A breaker stays closed because the heel of its latch stands on a ledge of the trip bar; this part is that ledge. The bar is moulded plastic and carries it in a flag 3.5 mm thick and about 47 mm wide, which ends 17.4 mm below the bar's axis. The ledge's top has to lie 14 mm below the axis and stand 1 mm out of the flag's front. The heel is 4 mm thick and presses down with 115 N for years at a time, then must slide off at a light push. Trip force depends on this edge staying flat and sharp over thousands of releases. One is needed in each of 20,000 breakers a year.

Plastic would creep under a load that never lifts, so the ledge is a separate piece of hard steel, moulded into the bar. Pressure under the heel is 115 / (4 x 1) = 29 MPa.

- **Material:** C45, blanked, hardened to 54 HRC and then ground on top. Blanking leaves a rolled edge, and grinding off 0.1 mm gives the heel a flat, smooth face to slide on.
- **Size:** 12 mm wide, three times the heel, so side play does not matter. It is 4.5 mm deep: 1 mm of ledge, and 3.5 mm to fill the flag's thickness.
- **Thickness:** 1.4 mm, which leaves 2 mm of plastic below it in the flag.
- **Grip:** both short sides are waisted. The moulding flows into the waist and locks the piece against being dragged out by the heel.

The corners are rounded to 0.5 mm.

The model, in CadQuery:

```python
"""Catch, drawn upside down: the latch stands on its ground face, z = 0, and z points down. Its waist is moulded into the trip bar; y runs from the flag's front, y = 0, to its back."""

import cadquery as cq

LEDGE = 1
CATCH = (12, 1.4)
FLAG_T = 3.5

stock = 0

side = [(CATCH[0] / 2, -LEDGE), (CATCH[0] / 2 - 1.2, (FLAG_T - LEDGE) / 2), (CATCH[0] / 2, FLAG_T)]

catch = (
    cq.Workplane("XY", origin=(0, 0, -stock))
    .polyline(side + [(-x, y) for x, y in reversed(side)])
    .close()
    .extrude(CATCH[1] + stock)
    .edges("|Z exc (<Y or >Y)")
    .fillet(1.5)
    .edges("|Z and (<Y or >Y)")
    .fillet(0.5)
)

result = catch
```
